A gearmotor hangs on the lower end of a vertical shaft. One bolt from below holds it there, and this part passes the bolt's force to the gearmotor.

- The gearmotor's hollow shaft has a bore of 18 mm, and a flat end face 29 mm across that looks down.
- The solid shaft ends 20 mm up inside that bore, with an M6 thread in its end. The bolt is M6 × 35, with a spring washer 9.9 mm across and 1.6 mm thick under its head.
- The bolt should keep at least 9 mm of thread engaged.
- Clamping force 1 kN, which includes the gearmotor's weight of about 80 N.
- Nothing may stand out past the hollow shaft's 30 mm outside, as it turns.
- Indoors; 500 a year.

The bolt head would vanish into the 18 mm bore, so a disc has to bridge it. I cut it by laser from 3 mm mild steel, tumble it and zinc plate it.

The disc dishes like a ring: pushed up near 4 mm radius and held at 9 mm. Its moment is 1000 × 5 / 2π = 800 N mm. The stress at the hole is 6 × 800 / (3² × 3.3 × ln(14 / 3.3)), about 110 N/mm², half of yield. A 2 mm disc would reach 250 N/mm² and stay bent. For the same reason the bolt mustn't be tightened to its full M6 torque.

At 28 mm outside, the disc covers nearly the whole end face and stays inside the hollow shaft's rim. The hole is 6.6 mm. With 3 mm of disc, the bolt still has 10 mm in the thread.

CAD program (CadQuery, mm):

```python
"""End washer."""

import cadquery as cq

CLEAR = {3: 3.4, 4: 4.5, 5: 5.5, 6: 6.6, 8: 9, 10: 10.2, 12: 12.5}


def sleeve(bore, d, length, z0=0):
    return (
        cq.Workplane("XY", origin=(0, 0, z0))
        .circle(d / 2)
        .circle(bore / 2)
        .extrude(length)
    )


result = sleeve(CLEAR[6], 28, 3)
```
